Each wheel of a 4.7 kg robot is carried on a housing that stands out from the body's side and encloses the gearmotor, 37 across. On the body is a conical locating ring, 41.6 across at its foot, 38.6 at its top and 1.5 high, inside four M4 threads on a 48 circle at 45° to the vertical. At the outer end, 41 from the body, the motor's plate and a bearing cap 55 across are clamped by four M3 screws on a 46 circle, at 0° and 90°. The wheel's rim turns round it with a bore of 90. A hard landing puts 92 N on the wheel, 47 from the body, and as much sideways at the tread, 85.5 from the axis; a stalled motor adds 2.6 N m about the axis. Mud and stones reach it. 1,200 a year.

This is a thick tube: 55 outside to match the cap, bored 37.6 for the motor, 41 long. The landing bends it with 92 × (47 + 85.5) = 12.2 N m, which gives about 1.2 MPa. It can therefore be printed in ASA standing on its foot, nearly solid, although the layers then lie across the pull.

The M4 heads must bear close to the body, so four slots 8 wide run from the outer end down to a 5 mm foot. They are open outward and give a straight way for screw and driver before the motor's plate and the cap go on. A wall of 1.2 remains between slot and motor, but only 0.4 at the outer edge, where the bore's lead-in takes 0.8.

The M3 inserts sit between the slots, where the full 8.7 wall is left. A conical recess in the foot drops over the body's ring with 0.2 of clearance and centres the housing. The stall torque puts only 2,600/(4 × 24) = 27 N on each M4 screw.

The part in build123d (millimetres):

```python
"""Motor housing."""

from build123d import *

HOUSING_D, HOUSING_L, HOUSING_BORE, HOUSING_FOOT = 55, 41, 37.6, 5
HOUSING_BOLT_R, HOUSING_SLOT, PILOT_H = 24, 8, 1.5
CAP_BOLT_R = 23
INSERT_HOLE = 5.5
UP = (Align.CENTER, Align.CENTER, Align.MIN)
DOWN = (Align.CENTER, Align.CENTER, Align.MAX)
CLEARANCE = {2: 2.4, 2.5: 2.9, 3: 3.4, 4: 4.5}


def ring(radius, count, start=0, z=0):
    return [Rot(0, 0, start + 360 * k / count) * Pos(radius, 0, z) for k in range(count)]


def bore(places, d, depth, lead_in=0):
    """Holes that go down from their places."""
    with Locations(*places):
        Cylinder(d / 2, depth, align=DOWN, mode=Mode.SUBTRACT)
        if lead_in:
            Cone(d / 2, d / 2 + lead_in, lead_in, align=DOWN, mode=Mode.SUBTRACT)


with BuildPart() as housing:
    Cylinder(HOUSING_D / 2, HOUSING_L, align=UP)
    bore([Pos(0, 0, HOUSING_L)], HOUSING_BORE, HOUSING_L, 0.8)
    Cone(HOUSING_BORE / 2 + PILOT_H + 0.7, HOUSING_BORE / 2, PILOT_H + 0.7, align=UP, mode=Mode.SUBTRACT)
    with BuildSketch(Plane.XY.offset(HOUSING_FOOT)):
        with PolarLocations(HOUSING_BOLT_R + HOUSING_SLOT / 2, 4, 45):
            RectangleRounded(2 * HOUSING_SLOT, HOUSING_SLOT, 2)
    extrude(amount=HOUSING_L, mode=Mode.SUBTRACT)
    bore(ring(HOUSING_BOLT_R, 4, 45, HOUSING_FOOT), CLEARANCE[4], HOUSING_FOOT)
    bore(ring(CAP_BOLT_R, 4, z=HOUSING_L), 4, INSERT_HOLE)

result = housing.part
```
